- Seals a hinged door against light, so that faint glowing gels can be photographed.
- Datum: middle of the chamber's mouth, an opening 324 mm wide and 360 mm high with 7 mm corners in a flat steel frame 1.5 mm thick.
- The gasket is stuck to the door's flat liner, 335 × 372 mm about the same middle. Screw heads 5.5 mm across stand on it at x ±149 and y ±168.
- With the door shut on its stops, 3.5 mm remain between liner and frame.
- The hinge pin is 191.5 mm left of the middle, the free edge 190 mm right of it. Magnets hold that edge with 27 N; the gasket works against them and must leave a firm hold.
- The user opens the door with 25 N at most.
- Rooms at 10 to 35 °C, 800 gaskets a year.

Light finds any joint, so the gasket is one unbroken ring, die-cut from soft self-adhesive polyurethane foam, black because pale foam lets light through.

The foam is 5 mm thick and is squeezed to the 3.5 mm gap, by 30%. At that squeeze it presses with about 3.5 kPa.

The ring measures 331 × 367 mm outside, so only its outer 3.5 mm lap the frame. That gives 1382 × 3.5 × 0.0035 = 17 N, or 8.5 N at the free edge, and the magnets keep about 19 N. If the whole 10 mm band were squeezed, it would push with 47 N, or 24 N at the edge, and leave the door hardly held.

The band is still 10 mm wide, for adhesive area and so that the ring keeps its shape while it is laid. Its inner part stays unsqueezed and stands 1.5 mm into the mouth, across the straight path for light. It clears the screw heads by more than 2 mm.

The part in OpenSCAD (millimetres):

```openscad
// Door gasket. The origin is the middle of the face glued to the liner, 3.5 mm in front of the frame; z runs toward the frame.

$fn = 96;

MOUTH_W = 324;
MOUTH_H = 360;
// Width of the band, free thickness and lap on the frame; there the thickness is squeezed to 3.5
GASKET_W = 10;
GASKET_T = 5;
GASKET_LAP = 3.5;

eps = 0.01;

w = MOUTH_W + 2 * GASKET_LAP;
h = MOUTH_H + 2 * GASKET_LAP;
band = GASKET_W;
t = GASKET_T;
r = 8;

module plate(w, h, t, r) {
    linear_extrude(t)
        offset(r)
            square([w - 2 * r, h - 2 * r], center = true);
}

difference() {
    plate(w, h, t, r);
    translate([0, 0, -eps])
        plate(w - 2 * band, h - 2 * band, t + 2 * eps, 2);
}
```
